A shelf in a serving robot's food bay is held at each end by one of these, 4,000 a year. Guests see it and can touch it. Datum: midway between its two wall screws, on the ends of the spacers that it is screwed against.

- Wall: M5 threads 74 mm to each side, behind spacers of 8 mm diameter.
- Shelf: a flat plate whose underside lies 16 mm above the datum. Its M5 screws come down from above, 38 mm to each side and 25.5 mm out from the spacers' ends, and there is no room for a spanner below once dishes stand there.
- A full load of 10 kg may stand wholly at one end.
- To keep the level below usable, stay within 15 mm below the wall screws.

With all 98 N on one end, 25.5 mm from the spacers, the bracket sees 2.5 N m. That is small: a ledge 100 mm wide in 3 mm steel has 2,500/(100 x 3²/6) = 17 MPa, and the 16 mm strip beside it, twisted by half of that at each end, has about 30 MPa in shear. So a single bend in laser-cut mild steel is enough, and 3 mm also holds pressed-in nuts.

The ledge carries the shelf and is only as wide as its two screws need. The upright part spreads to 164 mm to reach the wall screws, as a strip 16 mm high with round ends. It goes no lower than 8 mm below the screws.

Clinch nuts, M5, sit in the ledge from below, so the shelf is screwed down from above with one tool.

Fingers come near it, so the edges are tumbled before the white powder coat. That alone would leave the ledge's two free corners square, where a hand reaching into the level below can catch them, so they are cut to a radius of 5 mm. The wall holes are 5.5 mm; adjustment for the span between the walls is left to the shelf.

CAD program (CadQuery, mm):

```python
"""Shelf bracket, drawn as it stands at the rear wall; the front one is the same, turned round. The origin lies between its two wall screws, on the spacers."""

import cadquery as cq

SHELF_Z = 724
SHELF_T = 12
FIX_X = 74  # fixings in both walls
SHELF_FIX_ZS = (696, 929)
RAIL_Y = 213.5
BRACKET_T, SPACER_L = 3, 10  # shelf brackets
CLINCH_NUTS = {4: (5.4, 7.9), 5: (6.4, 8.7)}
CLEAR = {2: 2.4, 2.2: 2.5, 2.9: 3.2, 3: 3.4, 3.5: 4, 4: 4.5, 4.2: 4.8, 5: 5.5, 6: 6.6, 8: 9}  # clearance holes
SHELF_SCREWS = [(x, y) for x in (-38, 38) for y in (-178, 178)]


def both_sides(places):
    return [(side * x, y) for side in (-1, 1) for x, y in places]


top, reach = SHELF_Z - SHELF_T - SHELF_FIX_ZS[0], RAIL_Y - SPACER_L - SHELF_SCREWS[-1][1]

bracket = (
    cq.Workplane("YZ")
    .polyline([
        (-reach - 12, top - BRACKET_T),
        (-BRACKET_T, top - BRACKET_T),
        (-BRACKET_T, 0),
        (0, 0),
        (0, top),
        (-reach - 12, top),
    ])
    .close()
    .extrude(SHELF_SCREWS[-1][0] + 12, both=True)
    .edges(cq.selectors.NearestToPointSelector((0, -BRACKET_T, top - BRACKET_T)))
    .fillet(BRACKET_T)
    .edges(cq.selectors.NearestToPointSelector((0, 0, top)))
    .fillet(2 * BRACKET_T)
)

wall_plate = (
    cq.Workplane("XZ")
    .slot2D(2 * FIX_X + 16, 16)
    .extrude(BRACKET_T)
    .cut(
        cq.Workplane("XZ")
        .pushPoints(both_sides([(FIX_X, 0)]))
        .circle(CLEAR[5] / 2)
        .extrude(BRACKET_T)
    )
)

nut_holes = (
    cq.Workplane("XY")
    .pushPoints(both_sides([(SHELF_SCREWS[-1][0], -reach)]))
    .circle(CLINCH_NUTS[5][0] / 2)
    .extrude(top)
)

result = (
    bracket.union(wall_plate)
    .edges("|Z").edges("<Y").fillet(5)  # the ledge's free corners, which a hand can meet
    .cut(nut_holes)
)
```
